**Seal for the drive's opening in a pump's front wall**

- Keeps wiping water and spilt nutrient medium out of the case, where motor and electronics sit. The liquid has no pressure, and nothing turns against the seal.
- Datum: the inside face of the wall, a folded sheet 1.5 mm thick with a 56 mm hole.
- A fixed aluminium nose, 54.96 mm across, passes through the hole.
- Behind the wall the nose widens to a flat shoulder, 64 mm across. It faces the wall at a distance of 2 mm.
- Around the shoulder there is free space to 140 mm.
- The wall is not perfectly flat, and the seal must not push it out of place.
- Touched by water and 70% ethanol.
- 200 a year.

The gap is small, still and without pressure, but one of its faces is folded sheet. That calls for something soft. I use a flat ring of closed-cell EPDM foam, laser-cut. Closed cells do not soak up liquid, and EPDM stands water and ethanol.

- **Thickness:** 3 mm free, squeezed to 2 mm. The 1 mm of squeeze follows a wall that is slightly out of flat. A 2 mm ring would only touch it.
- **Inside:** 55 mm, so the nose centres the ring during assembly.
- **Outside:** 64 mm, the full width of the shoulder. Against the wall, (64 − 56) / 2 = 4 mm of foam bears all round the hole.

Solid rubber of the same size would press much harder on the thin wall for the same squeeze.

The part in build123d (millimetres):

```python
"""Wall gasket."""

from build123d import *

FOAM = 3
REGISTER_D = 55
GUARD_D = 64
CUT = Mode.SUBTRACT
ON_FLOOR = (Align.CENTER, Align.CENTER, Align.MIN)


def bore(d, start, end, places=((0, 0),), plane=Plane.XY):
    """Flat-bottomed or through holes along the plane's z, in the piece being built."""
    with Locations(*[plane.location * Pos(x, y, (start + end) / 2) for x, y in places]):
        Cylinder(d / 2, abs(end - start), mode=CUT)


inside = REGISTER_D
outside = GUARD_D
length = FOAM

with BuildPart() as sleeve:
    Cylinder(outside / 2, length, align=ON_FLOOR)
    bore(inside, 0, length)

result = sleeve.part
```
